In a robot vacuum's dust bin, coarse dirt must be kept off the paper filter by a part that the owner rinses under the tap. It also holds the filter cartridge. Volume: 30,000 a year.

Datum: the centre of the cartridge's dirty face, x along the air flow, z up. The cartridge has corners of 3 mm radius, and is 100 wide, 35 high and 13.8 deep once its soft foam frame is squeezed 0.7 mm a side. Its far end must enter an opening in the bin's wall, whose inner face is at x 11.9. Two stops in the bin, at y ±47.5, back the part at x -1.85 and carry it at z -19.05.

A woven nylon mesh, 98 x 33 mm and 0.2 mm thick, is supplied cut. If it clogs, the fan can put 2 kPa across it.

Clogged, the mesh carries 2 kPa x 98 x 33 mm, about 6.5 N: too much for a loose sheet, little for one held on a grid. So I mould a polypropylene tray round the mesh. Its 1.8 mm floor has ten windows of 16.8 x 13.5 mm with 2 mm bars between them. About 65 % of the face stays open, and each window's mesh holds only 0.45 N. Polypropylene takes up no water, and with the mesh moulded in there is no glue to soften. The mesh lies on the clean side of the bars, so the air pushes it off them. Polypropylene doesn't stick to nylon: the melt must soak through the weave and lock it there.

The tray's 1.5 mm walls grip the foam frame. They end at x 11.5, short of the bin's wall, so 2.3 mm of cartridge stands out and seals in the opening. The floor backs onto the two stops and the lower wall stands on them. All walls lean by 0.7 degrees, which frees the tray from the mould and lets the cartridge slide in.

CAD program (CadQuery, mm):

```python
"""Prefilter. The brief's datum lies at x 75.8, y 0, z 42.5 here; the axes point the same way."""

from math import radians, tan
import cadquery as cq

FILTER_W = 100
FILTER_Z = (25, 60)
FILTER_H = FILTER_Z[1] - FILTER_Z[0]
MID_Z = sum(FILTER_Z) / 2


def slope(angle):
    return tan(radians(angle))


MESH_X, PREFILTER_RIM = 74.8, 87.3
FILTER_X = (MESH_X + 1, 89.6)  # the filter bottoms in the prefilter, and that on two stops in the bin


def section(x, grow=0.0):
    """The cartridge's rounded outline at x."""
    inset = (FILTER_X[1] - x) * slope(0.7) - grow
    return cq.Sketch().rect(FILTER_W - 2 * inset, FILTER_H - 2 * inset).vertices().fillet(3 - inset)


def filter_body(x0, x1, grow=0.0):
    """The cartridge's outline between x0 and x1; it narrows into the bin."""
    return (
        cq.Workplane("YZ", origin=(x0, 0, MID_Z))
        .placeSketch(section(x0, grow), section(x1, grow).moved(cq.Location(cq.Vector(0, 0, x1 - x0))))
        .loft(ruled=True)
    )


def make_mesh():
    return (
        cq.Workplane("YZ", origin=(MESH_X + 0.8, 0, MID_Z))
        .rect(FILTER_W - 2, FILTER_H - 2)
        .extrude(0.2)
        .edges("|X")
        .fillet(2)
    )


pitch = (FILTER_W - 6) / 5
windows = (
    cq.Workplane("YZ", origin=(MESH_X - 1, 0, MID_Z))
    .rarray(pitch, 15.5, 5, 2)
    .rect(pitch - 2, 13.5)
    .extrude(3)
    .edges("|X")
    .fillet(1)
)
tray = (
    filter_body(MESH_X - 0.8, PREFILTER_RIM, 1.5)
    .cut(filter_body(MESH_X + 1, 88))
    .cut(make_mesh())
    .cut(windows)
)

result = tray
```
